The drop-down door of a dark imaging cabinet is a closed box, and this is its outer shell. Sizes are from the front face and lower edge of the liner, the tray that forms the door's back.

- The liner is 221 mm high. Its side walls stand 264.6 mm apart inside, with 1.5 mm inside radius where they leave the back. They can be cut to follow the shell.
- The shell closes front, top and bottom, and is welded to the liner all round.
- At top and bottom the door is 18.3 mm deep in front of the liner's back. It may be up to 30 mm deep in between.
- A knob with a 10 mm foot and an M4 thread stands square on the shell, on the centre line, 189 mm up.
- The knob is pulled with up to 15 N. The front shouldn't give noticeably.
- It is wiped with water and 70% ethanol in a lab at 5 to 40 °C.
- Yearly quantity: 300.

Front, top and bottom of the door come from one sheet, so the only seams are where it meets the liner. It is 1.21 mm DC01 steel, laser-cut, rolled and bent twice, then welded and powder coated. None of that needs a tool of its own at 300 a year.

The front is rolled to a radius of about 960 mm and stands some 6 mm further out in the middle than at its edges. A flat sheet of 265 x 221 mm, held only at its rim, gives more easily under a push or a pull at the knob than a curved one. The greatest depth is 24.6 mm, inside the 30 mm allowed.

The two flanges run back 18.3 mm and butt against the liner. Their rear corners are rounded 1.5 mm, or they would ride on the liner's bends and hold the shell off.

For the knob there is one 4 mm hole, square to the curve. It takes a clinched M4 stud, because the inside can't be reached once the box is welded.

The model, in OpenSCAD:

```openscad
// Door skin. x points out of the cabinet and z up the door; the liner's front
// face is at x = SEAL_GAP + T = 5.71, its lower edge at z = DOOR_LOW = 4.

$fn = 96;
eps = 0.01;

T = 1.21;
BEND = 1.5;
SEAL_GAP = 4.5;
DOOR_HALF = 133.5;
DOOR_LOW = 4;
DOOR_HIGH = 225;
DOOR_FACE = 24;
DOOR_PEAK = 36;
DOOR_RADIUS = 960;
DOOR_MID = (DOOR_LOW + DOOR_HIGH) / 2;
DOOR_TILT = atan2(DOOR_PEAK - DOOR_FACE, DOOR_HIGH - DOOR_MID);
DOOR_CENTRE = DOOR_PEAK - (DOOR_RADIUS + T) / cos(DOOR_TILT);
BEND_CENTRE = DOOR_FACE - (BEND + T) * tan((90 - DOOR_TILT) / 2);
PULL_ANGLE = 4.7;

function arc(centre, r, from, to, steps) =
    [for (i = [0 : steps]) let (a = from + (to - from) * i / steps) centre + r * [cos(a), sin(a)]];

function reversed(points) = [for (i = [len(points) - 1 : -1 : 0]) points[i]];

// One side of the bent sheet, from the bottom flange to the top one; out is
// the distance from the inside face.
function door_skin(out) = concat(
    [[SEAL_GAP, DOOR_LOW + T - out]],
    arc([BEND_CENTRE, DOOR_LOW + BEND + T], BEND + out, -90, -DOOR_TILT, 24),
    arc([DOOR_CENTRE, DOOR_MID], DOOR_RADIUS + out, -DOOR_TILT, DOOR_TILT, 64),
    arc([BEND_CENTRE, DOOR_HIGH - BEND - T], BEND + out, DOOR_TILT, 90, 24),
    [[SEAL_GAP, DOOR_HIGH - T + out]]
);

// Section of the bent sheet.
module folded() {
    polygon(concat(door_skin(T), reversed(door_skin(0))));
}

// The door from above, with the free corners of the flanges rounded.
module outline() {
    y = DOOR_HALF - T;
    hull() {
        for (side = [-1, 1])
            translate([SEAL_GAP + T + BEND, side * (y - BEND)])
                circle(BEND);
        translate([DOOR_FACE, -y])
            square([DOOR_PEAK - DOOR_FACE, 2 * y]);
    }
}

module pull_hole(d, depth = 12) {
    translate([DOOR_CENTRE, 0, DOOR_MID])
        rotate([0, 90 - PULL_ANGLE, 0])
            translate([0, 0, DOOR_RADIUS + T - depth])
                cylinder(d = d, h = depth + eps);
}

difference() {
    intersection() {
        rotate([90, 0, 0])
            linear_extrude(2 * DOOR_HALF, center = true)
                folded();
        linear_extrude(DOOR_HIGH + DOOR_LOW)
            outline();
    }
    pull_hole(4);
}
```
